The base carries every other part of a 7.4 kg laboratory balance. Points are x/y/z in mm: from the midplane, rearward from the front pane's inner face, and above the bench.

- Feet: M4 at 0/17/7, M8 at ±83.5/322/10.
- Weighing cell: M4 screws from below, seats at 0/240/33 and 0/296/33.
- Bulkhead: M4 screws from below, seats at ±70/181/40.5 and ±30/191/40.5. Screw heads are 8 mm wide.
- Plastic deck, 2.5 mm thick: edge on z 31, M3 screws at ±30/8/38.
- Cell cover: M3 at ±53/268/40.5.
- Console: M4 at ±72/-3.4/24, cable through the front at -52/26. Housing: M3 at ±55/349.5/35.5. Earth: M4 at -40/352/22.
- A flat door link, 189.6 mm wide, slides 144.5 mm lengthwise with its underside at z 14.5.
- A 12 mm opening at 0/185 admits a weighing hook.
- A tab behind the rear wall takes a lock, through a hole at 0/359 that tapers from 8 mm at the top to 7.5 mm at the underside.
- Load: 73 N of weight plus a 20 N push on the pan.
- Wiped with water or 70% ethanol; 3,000 a year.

Eighteen screw and foot positions at several heights, 3,000 times a year, call for a die casting: the posts and bosses come with the tray, and only seats, holes and threads are machined. It is A380 with a 3 mm floor. The walls taper from 3.4 mm at the floor to 2.4 mm at the rim, with 1 to 2° of draft.

The cell and bulkhead stand on hollow posts, 17 mm across at the foot. Coring keeps their walls near 2.9 mm, and the narrowest core, 9.8 mm, still admits the 8 mm screw heads from below. The bulkhead posts go on through the deck as 10 mm noses, so those screws clamp metal on metal and not the plastic.

A boss 11 mm high on the 3 mm floor gives each M8 foot 14 mm of thread. The door link runs on two ridges 1.5 mm high, and the side walls guide it with about 0.2 mm of play a side.

The model, in FreeCAD:

```python
"""Base."""

import FreeCAD as App
import Part
from FreeCAD import Vector
import math

WALL, CAST_WALL, DRAFT = 2.5, 3, 1
M3 = 3
M4 = 4
M8 = 8
CLEAR_M4 = 4.5
PITCH = {M3: 0.5, M4: 0.7, M8: 1.25}
FRONT = -3.4
REAR = 352
TRAVEL = 143
BASE_X, BASE_Z, RIM_Z, DECK_Z = 98, 10, 31, 40.5
BED_Z = BASE_Z + CAST_WALL
UNDER_DECK = DECK_Z - WALL
FRONT_FOOT, FOOT_SEAT, REAR_FEET = (0, 17), 7, [(83.5, 322), (-83.5, 322)]
LOCK_TAB = [(-21, REAR - 2, 0), (21, REAR - 2, 0), (19, 366, 3), (-19, 366, 3)]
LOCK_Y, EARTH = 359, (-40, 22)
DECK_SCREWS = [(30, 8), (-30, 8)]
BULKHEAD_SCREWS = [(70, 181), (-70, 181), (30, 191), (-30, 191)]
CONSOLE_SCREWS = [(72, 24), (-72, 24)]
CABLE_X, CABLE_Z, CABLE_GAP = -52, 21, 20
HOOK, HOOK_D, POST_D = (0, 185), 12, 17
BULKHEAD_NOSE, COVER_POST = 10, 8  # the posts stand through the deck, so that their screws clamp metal on metal
SKIRT_SCREWS = [(55, 35.5), (-55, 35.5)]
LINK_Z = 14.5
LINK_END = 168
RUNNER_X = 86
SEAT_Z = 33
CELL_SCREWS = [(0, 240), (0, 296)]
COVER_SCREWS = [(53, 268), (-53, 268)]
DRILL = "drill"
TAP = "tap"


def level(z):
    return App.Placement(Vector(0, 0, z), App.Rotation())


def across(y):
    """Sketches in x and z; depth runs toward the front."""
    return App.Placement(Vector(0, y, 0), App.Rotation(Vector(1, 0, 0), 90))


def rect(u0, u1, v0, v1, r=0):
    return [(u0, v0, r), (u1, v0, r), (u1, v1, r), (u0, v1, r)]


def outline(corners, z=0, inset=0):
    """A wire at height z around convex corners (u, v, radius)."""
    points = [Vector(u, v, z) for u, v, _ in corners]
    bends = []
    for i, (_, _, r) in enumerate(corners):
        back = (points[i - 1] - points[i]).normalize()
        ahead = (points[(i + 1) % len(points)] - points[i]).normalize()
        inward = (back + ahead).normalize()
        half = back.getAngle(ahead) / 2
        corner = points[i] + inward * (inset / math.sin(half))
        r = r - inset if r else 0
        reach = r / math.tan(half)
        middle = corner + inward * (r / math.sin(half) - r)
        bends.append((corner + back * reach, middle, corner + ahead * reach, r))
    edges = []
    for i, (start, middle, end, r) in enumerate(bends):
        if r:
            edges.append(Part.Arc(start, middle, end).toShape())
        edges.append(Part.LineSegment(end, bends[(i + 1) % len(bends)][0]).toShape())
    return Part.Wire(edges)


def pad(plane, corners, depth, draft):
    """Extrudes corners from a plane; the draft narrows it on its way."""
    inset = abs(depth) * math.tan(math.radians(draft))
    solid = Part.makeLoft([outline(corners), outline(corners, depth, inset)], True, True)
    return solid.transformed(plane.toMatrix())


def bosses(plane, places, d, depth, draft=0):
    """Round pads, also used as the tools for holes."""
    height = abs(depth)
    direction = Vector(0, 0, math.copysign(1, depth))
    solids = []
    for u, v in places:
        if draft:
            end = d / 2 - height * math.tan(math.radians(draft))
            solid = Part.makeCone(d / 2, end, height, Vector(u, v, 0), direction)
        else:
            solid = Part.makeCylinder(d / 2, height, Vector(u, v, 0), direction)
        solids.append(solid.transformed(plane.toMatrix()))
    return solids


def base_casting():
    inner = BASE_X - 2.4
    base = pad(level(BASE_Z), rect(-BASE_X - 0.4, BASE_X + 0.4, FRONT, REAR, 4), RIM_Z - BASE_Z, DRAFT)
    well = pad(level(RIM_Z), rect(-inner, inner, FRONT + 2.8, REAR - 2.8, 2), BED_Z - RIM_Z, 2)
    well = well.makeFillet(1, [e for e in well.Edges if abs(e.CenterOfMass.z - BED_Z) < 0.01])
    base = base.cut(well)

    solids = [pad(level(BASE_Z), LOCK_TAB, CAST_WALL, DRAFT)]
    for x in (RUNNER_X, -RUNNER_X):  # ways of the cross link; they and the walls beside them are greased
        solids.append(pad(level(BED_Z), rect(x - 1.5, x + 1.5, -1, LINK_END + TRAVEL), LINK_Z - BED_Z, 5))
    for x, _ in CONSOLE_SCREWS:
        solids.append(pad(level(BED_Z), rect(x - 6, x + 6, -1.5, 4, 1), RIM_Z - BED_Z - 1, 2))
    for x, _ in SKIRT_SCREWS:
        solids.append(pad(level(BED_Z), rect(x - 6, x + 6, REAR - 9, REAR - 2.2, 1), DECK_Z - BED_Z, DRAFT))
    solids.append(pad(level(BED_Z), rect(EARTH[0] - 6, EARTH[0] + 6, REAR - 7, REAR - 1.5, 1), 15, 2))
    solids += bosses(level(BED_Z), [FRONT_FOOT], 11, 0.7, 5)
    solids += bosses(level(BASE_Z), [FRONT_FOOT], 11, FOOT_SEAT - BASE_Z, 5)
    solids += bosses(level(BED_Z), REAR_FEET, 15, 11, 2)
    hollows = bosses(level(BED_Z + 11), REAR_FEET, 6.4, -11 - CAST_WALL, 2)
    solids += bosses(level(BED_Z), DECK_SCREWS, 7.5, UNDER_DECK - BED_Z, 1.5)
    solids += bosses(level(BED_Z), COVER_SCREWS, COVER_POST, DECK_Z - BED_Z, 1.5)
    for places, top in ((BULKHEAD_SCREWS, UNDER_DECK), (CELL_SCREWS, SEAT_Z)):  # hollow posts
        solids += bosses(level(BED_Z), places, POST_D, top - BED_Z, 2)
        hollows += bosses(level(BASE_Z), places, 11.5, top - CAST_WALL - BASE_Z, 2)
    solids += bosses(level(UNDER_DECK), BULKHEAD_SCREWS, BULKHEAD_NOSE, WALL, 2)
    hollows.append(pad(level(RIM_Z), rect(CABLE_X - CABLE_GAP / 2, CABLE_X + CABLE_GAP / 2, -8, 3), CABLE_Z - RIM_Z, 3))
    hollows += bosses(level(BED_Z), [(0, LOCK_Y)], 8, -CAST_WALL, 5)
    hollows += bosses(level(BED_Z), [(14, LOCK_Y + 2), (-14, LOCK_Y + 2)], 4, -CAST_WALL, 5)
    return base.multiFuse(solids).removeSplitter().cut(hollows)


BASE_HOLES = [(TAP, level(FOOT_SEAT), [FRONT_FOOT], M4, 8.5), (TAP, level(BASE_Z), REAR_FEET, M8, 17),
              (TAP, level(UNDER_DECK), DECK_SCREWS, M3, -8), (TAP, level(DECK_Z), COVER_SCREWS, M3, -8.5),
              (TAP, across(FRONT), CONSOLE_SCREWS, M4, -9), (TAP, across(REAR), [EARTH], M4, 9),
              (TAP, across(REAR - WALL), SKIRT_SCREWS, M3, 8), (DRILL, level(DECK_Z), BULKHEAD_SCREWS, CLEAR_M4, -7.5),
              (DRILL, level(SEAT_Z), CELL_SCREWS, CLEAR_M4, -5), (DRILL, level(BASE_Z), [HOOK], HOOK_D, 5)]

piece = base_casting()
for kind, plane, places, d, depth in BASE_HOLES:
    piece = piece.cut(bosses(plane, places, d, depth))
    if kind == TAP:
        piece = piece.cut(bosses(plane, places, d - PITCH[d], depth + math.copysign(3 * PITCH[d], depth)))

result = piece.removeSplitter()
Part.show(result)
```
